Inside the ball knob of a valve handle we need a core that slides on the lever and pulls the latch rod. Zero is the ball's centre, positive toward the valve.

The steel lever is 10.04 mm in diameter, and its end stands at -1.5 with the latch home. The knob then travels 4 mm away from the valve and must stay guided. The rod comes out of the lever on the same axis. Its 5 mm shoulder sits at -2 and carries an M4 stud, 6 mm long.

A 32 mm ball of phenolic resin is moulded round the core under pressure. Resin must not reach the thread, and the ball must neither turn nor pull off. The hand brings 28 N at each pull, and a knock may bring 150 N from any side. The slide is greased. Yearly need: 2,000.

Free-cutting brass C360 turns quickly and slides well on a greased steel lever. At 14 mm in diameter and 25 long, from +13 to -12, the core stays wholly inside the ball.

The guide bore is 10.1 mm and 15 deep. It holds 14.5 mm of lever at rest and 10.5 when pulled. Latched, the ball's centre lies over the lever, so a side knock falls within the guide; pulled, it hangs 2.5 mm past the lever's end.

The bore's floor at -2 meets the rod's shoulder, 0.5 mm clear of the lever. The M4 thread beyond it is 7.2 deep for a 6 mm stud. The hole stays blind, so resin can't get in from behind.

A groove, 11 mm in diameter and 3 wide, keys the ball against the pull. It sits round the thread, where the wall is thick, and the knurled outside stops the ball turning.

CAD program (CadQuery, mm):

```python
"""Knob insert. Here z = 0 is its open end, 13 mm from the ball's centre toward the valve; +Z points toward the valve."""

from math import radians, tan
import cadquery as cq

EDGE = 0.4  # broken edges
LEAD_IN = 1
INSERT_D = 14
INSERT_LEN = 25
GUIDE_D, GUIDE_DEPTH = 10.1, 15  # the insert slides on the lever's end
WAIST_D, WAIST_W, WAIST_DROP = 11, 3, 20  # keys the insert in the knob
STUD_D = 4
STUD_PITCH = 0.7
STUD_LEN = 6
TAP_PAST = 1.2
DRILL_PAST = 2.4


def drilled(d, depth):
    """A blind hole from z = 0 down, with the point of a 140 degree drill."""
    return (
        cq.Workplane("XZ")
        .polyline([(0, 0), (0, -depth - d / 2 * tan(radians(20))), (d / 2, -depth), (d / 2, 0)])
        .close()
        .revolve(360, (0, 0, 0), (0, 1, 0))
    )


def tapped():
    """A blind thread from z = 0 down, for one of the pull rod's studs."""
    depth = STUD_LEN + TAP_PAST
    thread = cq.Workplane("XY").circle(STUD_D / 2).extrude(-depth)
    return drilled(STUD_D - STUD_PITCH, STUD_LEN + DRILL_PAST).union(thread)


def insert_outside():
    waist = (
        cq.Workplane("XY", origin=(0, 0, -WAIST_DROP))
        .circle(INSERT_D)
        .circle(WAIST_D / 2)
        .extrude(WAIST_W / 2, both=True)
    )
    return (
        cq.Workplane("XY")
        .circle(INSERT_D / 2)
        .extrude(-INSERT_LEN)
        .faces("|Z")
        .edges()
        .chamfer(LEAD_IN)
        .cut(waist)
    )


result = (  # knurled outside
    insert_outside()
    .cut(cq.Workplane("XY").circle(GUIDE_D / 2).extrude(-GUIDE_DEPTH))
    .faces(">Z")
    .edges(cq.selectors.RadiusNthSelector(0))
    .chamfer(EDGE / 2)
    .cut(tapped().translate((0, 0, -GUIDE_DEPTH)))
)
```
